A forked tail on a robot's forearm is pulled by a link, and this pin joins the two. From the fork's middle plane, each cheek runs from 38 to 119 mm out and has a 50 mm bore; the left outer face is milled and may be tapped. The link's sealed roller bearing, 40 mm bore and 38 mm wide, sits centred in the gap, and its inner ring must be clamped. In the right cheek a loose sleeve, 40 mm inside and 49.9 outside, fills the bore from the bearing to 121 mm out. The link pulls with up to 87 kN as the forearm swings, and the pin must not turn. It has to come out to the left for service. 60 are made a year.

An 87 kN pull in the middle of a fork makes this a bending problem. Taking it as a point load between the cheeks' inner edges, 43.5 kN × 38 mm = 1.65 kN m. On the 40 mm journal that is about 260 MPa, so I turn the pin from 42CrMo4.

The shank is 49.96 mm in the left cheek and steps to 39.98 mm, 19 mm left of the middle. That shoulder stops the bearing's inner ring. The journal runs on through the right cheek inside the sleeve, so the whole pin enters from the left.

It ends 120 mm out, 1 mm short of the sleeve. A washer on an M12 screw in its end therefore clamps sleeve, ring and shoulder together. The thread is 24 mm deep, well away from the loaded middle.

A 92 × 10 mm head with six M6 screws on a 74 mm circle keeps the pin from turning or creeping out. Shank and journal are turned in one chucking to run true.

The part in build123d (millimetres):

```python
"""Tail pin. z = 0 is the head's seat on the left cheek's outer face, 119 mm from the fork's middle plane; z points out to the left."""

import math
from dataclasses import dataclass
from build123d import *

FIT = 0.02
SLIP = 0.04
PITCH = {3: 0.5, 4: 0.7, 6: 1, 8: 1.25, 10: 1.5, 12: 1.75, 16: 2, 20: 2.5}
CLEARANCE = {3: 3.4, 4: 4.5, 6: 6.6, 8: 9, 10: 11, 12: 13.5, 16: 17.5, 20: 22}
COUNTERBORE = {6: 11, 8: 15, 10: 18, 12: 20, 16: 26}
DRILL_POINT = 140
TAIL_FACE = 119
CRANK_FORK_FACE = 70
EYE_BEARING = (40, 68, 38)  # sealed double-row roller bearing
PIN_D, PIN_HEAD, PIN_HEAD_CIRCLE = 50, (92, 10), 74


def circle(diameter, count, start=0):
    return at_angles(diameter, [start + 360 * k / count for k in range(count)])


def at_angles(diameter, angles):
    return [(diameter / 2 * math.cos(math.radians(a)), diameter / 2 * math.sin(math.radians(a))) for a in angles]


OVER = Rot(180, 0, 0)


def lathed(points, place=Pos(), mode=Mode.ADD):
    """A body of revolution through points (diameter, z)."""
    section = Face(Wire.make_polygon([(d / 2, 0, z) for d, z in points]))
    return revolve(place * section, Axis.Z.located(place), mode=mode)


@dataclass
class Holes:
    """Drilled holes. depth is the thread's in a tapped hole; sink is a counterbore's diameter and depth."""

    place: Location
    points: list
    d: float
    depth: float
    through: bool = True
    pitch: float = 0
    sink: tuple = None
    reamed: bool = False

    @property
    def drill(self):
        return round(self.d - self.pitch, 2)

    @property
    def drilled(self):
        return self.depth + (1 if self.through else 3 * self.pitch)

    def places(self, lift=0):
        return [self.place * Pos(x, y, lift) for x, y in self.points]

    def heads(self):
        return self.places(-self.sink[1] if self.sink else 0)

    def threads(self):
        ends = zip(self.places(), self.places(-self.depth))
        return [{"male": False, "d": self.d, "pitch": self.pitch, "from": tuple(a.position), "to": tuple(b.position)} for a, b in ends]

    def cut(self):
        point = self.drill / 2 / math.tan(math.radians(DRILL_POINT / 2))
        tip = [(self.d, -self.drilled), (0, -self.drilled)] if self.through else [(self.d, -self.depth), (self.drill, -self.depth), (self.drill, -self.drilled), (0, -self.drilled - point)]
        mouth = [(self.sink[0], 0), (self.sink[0], -self.sink[1]), (self.d, -self.sink[1])] if self.sink else [(self.d, 0)]
        tool = lathed(list(dict.fromkeys([(0, 0), *mouth, *tip])), mode=Mode.PRIVATE)
        add([place * tool for place in self.places()], mode=Mode.SUBTRACT)


def tapped(place, points, size, depth, through=False, pitch=None):
    return Holes(place, points, size, depth, through, pitch or PITCH[size])


def clear(place, points, size, depth, sink=0):
    return Holes(place, points, CLEARANCE[size], depth, sink=(COUNTERBORE[size], sink) if sink else None)


PIN_HEAD_SCREWS = circle(PIN_HEAD_CIRCLE, 6, 30)


@dataclass
class Round:
    """A turned piece: steps (diameter, from, to) up its axis, outside and inside. threads: (male, diameter, pitch, from, to)."""

    outside: list
    inside: list = ()
    threads: list = ()
    cuts: list = ()
    grooves: list = ()
    edge: float = 0.8

    def contour(self, steps, way):
        """The points (diameter, z) of one side, with every outside corner chamfered."""
        points = []
        for k, (d, start, end) in enumerate(steps):
            before, after = (steps[j][0] if 0 <= j < len(steps) else None for j in (k - 1, k + 1))
            for z, other, into in ((start, before, 1), (end, after, -1)):
                edge = 0 if not d else self.edge if other is None else min(self.edge, max(way * (d - other), 0) / 4)
                points += [(d - 2 * way * edge, z), (d, z + into * edge)][::into] if edge > 0.35 else [(d, z)]
        return list(dict.fromkeys(points))

    def shape(self):
        bore = self.inside or [(0, self.outside[0][1], self.outside[-1][2])]
        with BuildPart() as part:
            lathed(self.contour(self.outside, 1) + self.contour(bore, -1)[::-1])
            for feature in (*self.grooves, *self.cuts):
                feature.cut()
        return part.part

    def listed(self):
        return [{"male": male, "d": d, "pitch": pitch, "from": (0, 0, start), "to": (0, 0, end)} for male, d, pitch, start, end in self.threads]


def end_thread(z, way=1):
    """The M12 hole for an end washer's screw."""
    return tapped(Pos(0, 0, z) * (Pos() if way > 0 else OVER), [(0, 0)], 12, 24)


BEARING_HALF = EYE_BEARING[2] / 2
JOURNAL_D = EYE_BEARING[0] - FIT
PIN_HEAD_HOLES = clear(Pos(0, 0, PIN_HEAD[1]), PIN_HEAD_SCREWS, 6, PIN_HEAD[1], sink=6)


def headed_pin(shoulder, end):
    return Round([(JOURNAL_D, end, shoulder), (PIN_D - SLIP, shoulder, 0), (PIN_HEAD[0], 0, PIN_HEAD[1])], cuts=[end_thread(end, -1), PIN_HEAD_HOLES])


TAIL_PIN, CRANK_PIN = (headed_pin(BEARING_HALF - face, -2 * face - 1) for face in (TAIL_FACE, CRANK_FORK_FACE))

result = TAIL_PIN.shape()
```
